As a furnace door closes, a pin on its hinge arm pushes down on an oil damper. We need the part that holds this damper.

Measure from the bench under the middle of the furnace's front: x right, y back, z up, in mm. The damper stands upright at x 152, y 59. It has an M12 × 1 thread from z 77 to 121 and two thin nuts, 14 across flats, which also set its height. The part mounts on the outer face of a steel cheek at x 126, which is flat from y 38 to 118 and z 24 to 120. In front a moving door spring reaches back to y 47 at z 80 and y 54 at z 124. The side panel is at x 191.

The worst load is 160 N straight down, from a 20 N push on the handle plus the door springs, over 50,000 closings. The air there is near room temperature. Our press brake needs flanges of six sheet thicknesses. We build 1,000 furnaces a year with one damper each.

The damper stands 26 mm out from the cheek and pushes straight down, so an angle does the job: an upright on the cheek and a shelf under the nuts. It is laser-cut from 4 mm mild steel, bent once, tumbled and zinc plated. The shelf is 38 mm long, above the brake's minimum of 24.

The upright is weakest at its upper rivet hole. There 160 N at 24 mm gives 160 × 24 / 42 = 91 MPa, under half of yield. The two rivets sit 22 mm apart. The upper one is 30 mm above the lower edge and sees a pull of 160 × 26 / 30 = 139 N.

The bracket is 20 mm wide. That leaves 3.9 mm of metal on each side of the 12.2 mm hole, and 1 mm between the front edge and the spring at its furthest swing. With the shelf's top at z 85, the damper can be raised by about 2 mm and lowered much further.

The model, in FreeCAD:

```python
"""Damper bracket."""

import math

import FreeCAD as App
import Part
from FreeCAD import Vector

PLATE = 4
RIVET_HOLE = 4.1
CHEEK_X = 122
DAMPER_X = 152
DAMPER_Y = 59
BRACKET_W, BRACKET_LOW, BRACKET_TOP = 20, 34, 85

BRACKET_RIVETS = [Vector(CHEEK_X, DAMPER_Y, BRACKET_LOW + z) for z in (8, 30)]


def holes(places, way, d, reach=7):
    """Cylinders along way, reaching equally far to both sides of each place."""
    return [Part.makeCylinder(d / 2, 2 * reach, p - way * reach, way) for p in places]


x = CHEEK_X + PLATE
end = DAMPER_X + 12
y = DAMPER_Y - BRACKET_W / 2

# Bent sheet: both bend radii share one centre
inside, outside = PLATE, 2 * PLATE
cx, cz = x + outside, BRACKET_TOP - outside
c = math.sqrt(0.5)

p1 = Vector(end, y, BRACKET_TOP)
p2 = Vector(cx, y, BRACKET_TOP)
p3 = Vector(x, y, cz)
p4 = Vector(x, y, BRACKET_LOW)
p5 = Vector(x + PLATE, y, BRACKET_LOW)
p6 = Vector(x + PLATE, y, cz)
p7 = Vector(cx, y, BRACKET_TOP - PLATE)
p8 = Vector(end, y, BRACKET_TOP - PLATE)

outline = Part.Wire([
    Part.LineSegment(p1, p2).toShape(),
    Part.Arc(p2, Vector(cx - outside * c, y, cz + outside * c), p3).toShape(),
    Part.LineSegment(p3, p4).toShape(),
    Part.LineSegment(p4, p5).toShape(),
    Part.LineSegment(p5, p6).toShape(),
    Part.Arc(p6, Vector(cx - inside * c, y, cz + inside * c), p7).toShape(),
    Part.LineSegment(p7, p8).toShape(),
    Part.LineSegment(p8, p1).toShape(),
])
bracket = Part.Face(outline).extrude(Vector(0, BRACKET_W, 0))

cutters = holes([Vector(DAMPER_X, DAMPER_Y, BRACKET_TOP)], Vector(0, 0, 1), 12.2)
cutters += holes(BRACKET_RIVETS, Vector(1, 0, 0), RIVET_HOLE, 3 * PLATE)
for cutter in cutters:
    bracket = bracket.cut(cutter)

result = bracket
Part.show(result)
```
